- Ties the two plates of a wrench head together, sets their distance, and serves as one of three bearings for a ring that turns between them.
- Datum: the rear plate's inner face. The front plate's inner face must stay 4.1 mm from it.
- The rear plate is 2.5 mm thick and the front plate 1.5 mm at this place. Both are hardened steel, and their holes can be made to suit.
- The ring is 3.9 mm thick and swings 25° on the stud, in a concentric slot 3.15 mm wide.
- Nothing may stand out of either plate.
- Estimated worst side load: 0.7 kN at one plate. Greased.
- 100,000 a year, two in each tool.

The slot sets the middle: a 3 mm shoulder with 0.15 mm of play. The shoulder is 4.1 mm long, so the plates close on it when the ends are riveted, and the 3.9 mm ring stays free.

A 2 mm tenon at each end passes through its plate and is upset into a 90° countersink, 2.8 mm wide and 0.4 mm deep. That keeps the plates from spreading and leaves both ends flush. At 0.7 kN the tenon shears with 700 / 3.14 = 220 MPa.

The ends have to spread without splitting, so the stud can't be hard. I head it cold from 23MnB4 wire and leave it unhardened; drawing down the tenons strengthens them enough. Heading also wastes almost no metal on so small a part.

The model, in FreeCAD:

```python
"""Stud, drawn as riveted.

It is headed with straight 2 mm tenons, about 2.9 mm long at the rear and 1.8 mm at the front,
which fill 2.1 mm holes and their countersinks when they are upset.
The origin is the middle of the gap, with +Z to the front: the rear plate's inner face is at Z = -2.05.
"""

import FreeCAD as App
import Part
from FreeCAD import Vector

plate_t = 2.5
inner_t = 3.9
play = 0.1
gap = inner_t + 2 * play
face_z = gap / 2 + plate_t
recess_depth = 1
floor_z = face_z - recess_depth
stud_d, stud_tenon, stud_head_d = 3, 2, 2.8  # diameters of shoulder, tenon and upset end
d = stud_d
tenon = stud_tenon
head_d = stud_head_d
front_z = floor_z

sink = (head_d - tenon) / 2
profile = Part.makePolygon(
    [
        Vector(0, 0, -face_z),
        Vector(head_d / 2, 0, -face_z),
        Vector(tenon / 2, 0, -face_z + sink),
        Vector(tenon / 2, 0, -gap / 2),
        Vector(d / 2, 0, -gap / 2),
        Vector(d / 2, 0, gap / 2),
        Vector(tenon / 2, 0, gap / 2),
        Vector(tenon / 2, 0, front_z - sink),
        Vector(head_d / 2, 0, front_z),
        Vector(0, 0, front_z),
        Vector(0, 0, -face_z),
    ]
)
rivet = Part.Face(profile).revolve(Vector(0, 0, 0), Vector(0, 0, 1), 360)

result = rivet
Part.show(result)
```
